Between the two jaws of a gripper run crossed rollers, 1.5 mm in diameter and 1.4 mm long, and they need a cage. Datum: the middle of the lower row; x along the jaws, y up, z toward the front jaw.

The jaws' faces are 0.8 mm apart. They move 1 mm either way from the middle, always in opposite directions. The upper row is at y = 4. Free height runs from y = -1.95 to 6.1.

A driving blade, 4.39 mm wide in x, stands in the same gap. It comes up from below and its top reaches y = 2.05.

Roller axes lean 45° and alternate. The grip when closing falls on the lower row, one roller on each side of the blade: the upper end of the one at -x must lean to the front, that at +x to the rear. The upper row, six rollers, begins at -x leaning to the rear.

Grease only, no load on the cage, no slides in the mould; 2,000 a year.

Since the jaws roll past in opposite directions, this cage stays where it is. The only thing it must avoid is the blade, so it straddles it: a notch 5.4 mm wide, open at the bottom and reaching y = 2.2. That clears the blade's top by 0.15 mm. The notch's sides also limit creep to 0.5 mm either way, so no other stop is needed. With the blade right up the limit is 0.4 mm, as its top corners then meet the notch's 0.4 mm corner radii; a cage that has crept further is nudged back.

I mould it in PA6, 14 mm long, 7.7 high and 0.6 thick. The upper row holds six rollers at 2.25 mm pitch. The lower row keeps only its two outermost places, at x ±5.6, which spreads the closing load as widely as the cage allows.

Every nest is a slanted hole with a lip over each end of the roller. It fixes the roller's lean, which matters here because a lower roller leaning the wrong way would not carry the closing grip. The nests open straight with the mould.

The part in FreeCAD (millimetres):

```python
"""Centre cage."""

import FreeCAD as App
import Part
from FreeCAD import Vector

ROLLER_D = 1.5
ROLLER_L = 1.4
TRACK_PITCH = 4
ROLLERS, ROLLER_PITCH, ROLLER_TILT = 6, 2.25, 45  # in a row
ROLLER_XS = [(k - (ROLLERS - 1) / 2) * ROLLER_PITCH for k in range(ROLLERS)]
NEST_PLAY, NEST_LIP_W = 0.1, 0.5  # each roller is clipped into a slanted nest, with a lip over each of its ends
CAGE_L, CAGE_T, CAGE_R = 14, 0.6, 0.4
CAGE_BELOW = 1.8
CENTRE_CAGE_ABOVE = 1.9
NOTCH_L, NOTCH_H = 5.4, 2.2  # the centre cage straddles the driving blade


def nest(k, row, tilt=ROLLER_TILT):
    """A roller's place in its cage: x, height above the lower row, and its tilt, which is across its neighbours'."""
    return ROLLER_XS[k], row * TRACK_PITCH, tilt if (k + row) % 2 else -tilt


CENTRE_NESTS = [nest(k, 1, -ROLLER_TILT) for k in range(ROLLERS)] + [nest(k, 0, -ROLLER_TILT) for k in (0, ROLLERS - 1)]


def nest_places(nests):
    return [App.Placement(Vector(x, z, 0), App.Rotation(Vector(1, 0, 0), tilt - 90)) for x, z, tilt in nests]


def centred_box(length, width, height):
    return Part.makeBox(length, width, height, Vector(-length / 2, -width / 2, -height / 2))


def roller_nest():
    """Cutter for a nest: a hole along the roller's axis wraps its sides, and a slot across it leaves the lips, so that the mould needs no slides."""
    through = 2 * ROLLER_D
    cutter = Part.makeCylinder((ROLLER_D + NEST_PLAY) / 2, through, Vector(0, 0, -through / 2))
    cutter = cutter.cut(centred_box(NEST_LIP_W, through, through))
    cutter = cutter.fuse(centred_box(NEST_LIP_W, through, ROLLER_L + NEST_PLAY))
    return cutter.removeSplitter()


blank = Part.makeBox(
    CAGE_L, CAGE_BELOW + TRACK_PITCH + CENTRE_CAGE_ABOVE, CAGE_T, Vector(-CAGE_L / 2, -CAGE_BELOW, -CAGE_T / 2)
)
blank = blank.cut(centred_box(NOTCH_L, 2 * NOTCH_H, 2 * CAGE_T))
corners = [e for e in blank.Edges if e.BoundBox.ZLength > CAGE_T / 2]
cage = blank.makeFillet(CAGE_R, corners)

cutter = roller_nest()
for place in nest_places(CENTRE_NESTS):
    cage = cage.cut(cutter.transformed(place.toMatrix()))

result = cage.removeSplitter()
Part.show(result)
```
